The open end of a square vacuum chamber needs a stiffener that also carries the oven's front panel. The chamber is a welded stainless 304 tube, 203 mm square outside with 9 mm corners. Weld seams run along both sides, 51.5 mm above its axis. The stiffener goes on from the front, before the mouth flange, and its front face stands 28.2 mm behind the flange's face.

Outside air loads each side of it with 5.9 N/mm, from 58 mm of tube length at 0.101 MPa. Keep bending below 140 MPa at 250 °C.

The front panel stands on four ceramic spacers, 10 mm in diameter, at x ±124.5 and 89 mm above and below the axis. Each has an M4 screw from the front, pulled with up to 28 N by the open door.

Insulation surrounds it: a top slab rests 121.5 mm above the axis, the floor slab begins 122 mm below, and the side slabs leave room to x ±140.5. We make 600 ovens a year.

A square frame under outside pressure bends most at its corners, here with 5.9 x 204² / 12 = 20,500 N·mm. I make the hoop a flat ring, 3 mm thick and 19.2 mm wide. Its section of 3 x 19.2² / 6 = 184 mm³ sees 111 MPa. A 15 mm wide ring would reach 182 MPa, over the limit.

It is laser cut from stainless 304, which welds to the tube and needs no paint in the heat.

The opening is 204.6 mm square, so the hoop slides over a welded tube that is never quite true. Eight small nibs reach to 0.2 mm from the nominal wall. They centre the hoop and can be filed to fit before the welds bridge the gap. A notch on each side, 14 mm high, clears the tube's weld seam.

The outside is 243 mm square, level with the underside of the top insulation. Four ears of 7 mm radius extend the sides to x ±131.5. They back the spacers fully, and each has an M4 thread.

The model, in FreeCAD:

```python
"""Mouth hoop. The origin is on the tube's axis, in the hoop's front face; y is up and z points to the front."""

import FreeCAD as App
import Part
from FreeCAD import Vector

PANEL_SCREWS = [(x, z) for x in (-124.5, 124.5) for z in (-89, 89)]
BORE = 197
WALL = 3
BEND_R = 9
OUTSIDE = BORE / 2 + WALL
SEAM = OUTSIDE - 50  # height of the tube's weld seams above its axis
HOOP = 243
HOOP_GAP = 0.8
NIB_R = 3
NIB_PITCH = 168


def rounded_plate(size, radius):
    plate = Part.makeBox(size, size, WALL, Vector(-size / 2, -size / 2, -WALL))
    corners = [e for e in plate.Edges if e.BoundBox.ZLength > WALL / 2]
    return plate.makeFillet(radius, corners)


def disc(radius, x, y):
    return Part.makeCylinder(radius, WALL, Vector(x, y, -WALL))


def slot(length, width, x, y):
    straight = length - width
    box = Part.makeBox(width, straight, WALL, Vector(x - width / 2, y - straight / 2, -WALL))
    ends = [disc(width / 2, x, y + s * straight / 2) for s in (-1, 1)]
    return box.multiFuse(ends).removeSplitter()


hoop = rounded_plate(HOOP, 6)
hoop = hoop.cut(rounded_plate(2 * (OUTSIDE + HOOP_GAP), BEND_R))
for x in (-OUTSIDE, OUTSIDE):
    hoop = hoop.cut(slot(14, 5, x, SEAM))  # clear of the seams

added = []
for angle in (0, 90, 180, 270):
    for y in (-NIB_PITCH / 2, NIB_PITCH / 2):
        nib = disc(NIB_R, OUTSIDE + NIB_R + 0.2, y)
        nib.rotate(Vector(0, 0, 0), Vector(0, 0, 1), angle)
        added.append(nib)  # nibs centre it on the tube, and are filed to fit

added += [disc(7, x, y) for x, y in PANEL_SCREWS]
hoop = hoop.multiFuse(added).removeSplitter()

for x, y in PANEL_SCREWS:
    hoop = hoop.cut(disc(2, x, y))

result = hoop
Part.show(result)
```
